Design the top moulding for the left end of a bookcase. It finishes the cornice, and movers will lift by it. Datum: the upper edge of the roof, which lies on the end panel and is flush with its face, at the wall.

- The end is 450 mm long. There the moulding meets the front length at a right-angled outside corner; the front length copies its section.
- Below, a decorative band finishes level with the case top and stands 28 mm out.
- Behind, a batten on the roof offers a glue face 22 mm high and 380 mm long. It starts 10 mm inside the end panel's face and leans outward 30° from upright.
- Room: 150 mm outward and 250 mm upward.
- Lift: 370 N upward at the outer edge, by two hands each about 100 mm wide.
- 60 a year, for heated rooms.

A cornice should look heavy without being a solid block. This one projects 80 mm and rises 90 mm, but its back leans at the batten's 30°, so it can be cut from a pine board about 40 mm thick and 123 mm wide. Upright, it would need a block 90 mm square.

The foot is flat and 40 mm wide, from the batten's edge to 2 mm beyond the band, and is glued to the band. The front has a small round and hollow below, then a large ogee under a 9 mm top edge. Behind the deepest hollow 30 mm of wood remains. Even with the whole 80 mm projection as the lever, two hands lifting at the edge bend it by only 370 × 80 / (200 × 30² / 6) = 1 N/mm² across the grain, which is modest for pine but needs a lifting test. The wall end is square, the front end mitred. It is sawn first, then routed, and no hollow is undercut.

The part in CadQuery (millimetres):

```python
"""Left end crown. Stands as the board that it is cut from; on the case it leans forward."""

from math import radians, tan
import cadquery as cq

WING_DEPTH, STEP = 450, 100
CROWN_PROUD, CROWN_HIGH = 80, 90
CROWN_FOOT, CROWN_SPRING = 10, 30  # its foot on the case and the slope of its back
CROWN = [(-CROWN_FOOT, 0), (30, 0), (30, 3), (37, 11, 7), (45, 26, -20), (45, 30), (48, 30), (58, 44, 13),
         (78, 81, -38), (CROWN_PROUD, 81), (CROWN_PROUD, CROWN_HIGH),
         (CROWN_HIGH * tan(radians(CROWN_SPRING)) - CROWN_FOOT, CROWN_HIGH)]


def section(plane, points):
    sketch = cq.Workplane(plane).moveTo(*points[0])
    for b in points[1:]:
        sketch = sketch.radiusArc(b[:2], -b[2]) if len(b) == 3 else sketch.lineTo(*b)
    return sketch.close()


def make_moulding(points, length):
    """A mitred length along x, which projects toward -y."""
    end = length + STEP
    mitre = (
        cq.Workplane("XY")
        .polyline([(end, -STEP), (end, STEP), (length - STEP, STEP)])
        .close()
        .extrude(CROWN_HIGH)
    )
    return section(cq.Plane((end, 0, 0), (0, -1, 0), (-1, 0, 0)), points).extrude(end).cut(mitre)


crown = make_moulding(CROWN, WING_DEPTH).rotate((0, 0, 0), (1, 0, 0), -CROWN_SPRING)

result = crown
```
